We need 120,000 clear covers a year for a compass capsule, each carrying the index line against which the dial is read. Heights are taken downward from the ledge of the case against which the cover is pressed: the copper cup below has its rim at 2.4 mm, an outside diameter of 41 mm and a notch 3.2 mm wide and 1.1 mm deep on the +x side; the dial, of 19 mm radius, comes within 2.3 mm of the ledge at 7 degrees of tilt, and its 4 mm hub, with its top at 2.5 mm, must be stopped after rising 0.8 mm. Above, the ledge has an opening of 19.8 mm radius and two keyways, 1 mm deep and reaching 20.6 mm from the axis, 2.1 mm wide at -x and 3.1 mm at +x; the line points to -x and must be true to 0.2 degrees.

Reading through the part calls for acrylic, moulded in a polished tool and gated at the rim.

The disc is 1.2 mm thick, with a skirt 1 mm thick that stands on the cup's rim and leaves 0.5 mm round the dial. A ring under the centre, 0.5 mm high, puts the hub's stop 1.7 mm below the ledge, which gives the 0.8 mm of lift.

The index is 0.12 mm wide, 15 mm long and sunk 0.08 mm into the inner face. There it is close to the dial, so a shifted eye misreads it less. It is filled with ink.

Two keys, 2 and 3 mm wide, enter the keyways with 0.05 mm on each side. At about 20 mm radius that is 0.14 degrees. As their widths differ, the cover cannot go in backwards. A 3 mm tab on the skirt places the cup.

CAD program (OpenSCAD, mm):

```openscad
/*
Capsule cover.

z = 0 is the disc's inner face, 1.2 mm below the ledge, and z points up, toward the ledge.
LEDGE_Z and CUP_Z are heights above the underside of the case.
*/

$fn = 192;
eps = 0.01;

CORE_DRAFT = 2.5;
ROOT_R = 0.4;
PLAY = 0.2;
LEDGE_Z = 17.5;
INDEX_KEYS = [[-1, 2], [1, 3]];  // side and width of the keys that hold the index line to -x
KEY_X = 19.2;
KEY_H = 0.9;
FINE_W = 0.12;
FINE_DEPTH = 0.08;
CUP_Z = 6.5;
CUP_R = 20.5;
CUP_H = 8.6;
COVER_T = 1.2;
STOP_H = 0.5;
STOP_W = 1;
SKIRT_T = 1;
TAB_W = 3;
TAB_H = 1;
HUB_D = 4;
DIAL_R = 19;
COVER_Z = LEDGE_Z - COVER_T;

skirt = CUP_Z + CUP_H - COVER_Z;
inside = CUP_R - SKIRT_T;

// tab in the cup's notch
module tab() {
    intersection() {
        rotate_extrude()
            translate([inside, skirt - TAB_H])
                square([SKIRT_T, TAB_H + eps]);
        translate([CUP_R, 0, 0])
            cube([TAB_W, TAB_W, CUP_H], center = true);
    }
}

module cover() {
    rotate_extrude()
        polygon(concat(
            [[0, 0]],
            [for (a = [90 : -7.5 : 0])
                [inside - ROOT_R + ROOT_R * cos(a), -ROOT_R + ROOT_R * sin(a)]],
            [[inside, skirt], [CUP_R, skirt], [CUP_R, COVER_T], [0, COVER_T]]
        ));
    tab();
}

// ring that the lifted hub meets
module ring() {
    translate([0, 0, -STOP_H])
        linear_extrude(STOP_H + eps)
            difference() {
                circle(d = HUB_D);
                circle(r = HUB_D / 2 - STOP_W);
            }
}

module key(side, width) {
    size = [CUP_R - PLAY - KEY_X, width];
    slope = tan(2 * CORE_DRAFT) * [1, 1];
    foot = size + 2 * eps * slope;
    tip = size - 2 * KEY_H * slope;
    translate([side * (KEY_X + CUP_R - PLAY) / 2, 0, COVER_T - eps])
        linear_extrude(KEY_H + eps, scale = [tip[0] / foot[0], tip[1] / foot[1]])
            square(foot, center = true);
}

// inked index line, on the face next to the dial, toward -x
module line() {
    translate([-DIAL_R, -FINE_W / 2, -eps])
        cube([DIAL_R - HUB_D, FINE_W, FINE_DEPTH + eps]);
}

difference() {
    union() {
        cover();
        ring();
        for (k = INDEX_KEYS)
            key(k[0], k[1]);
    }
    line();
}
```
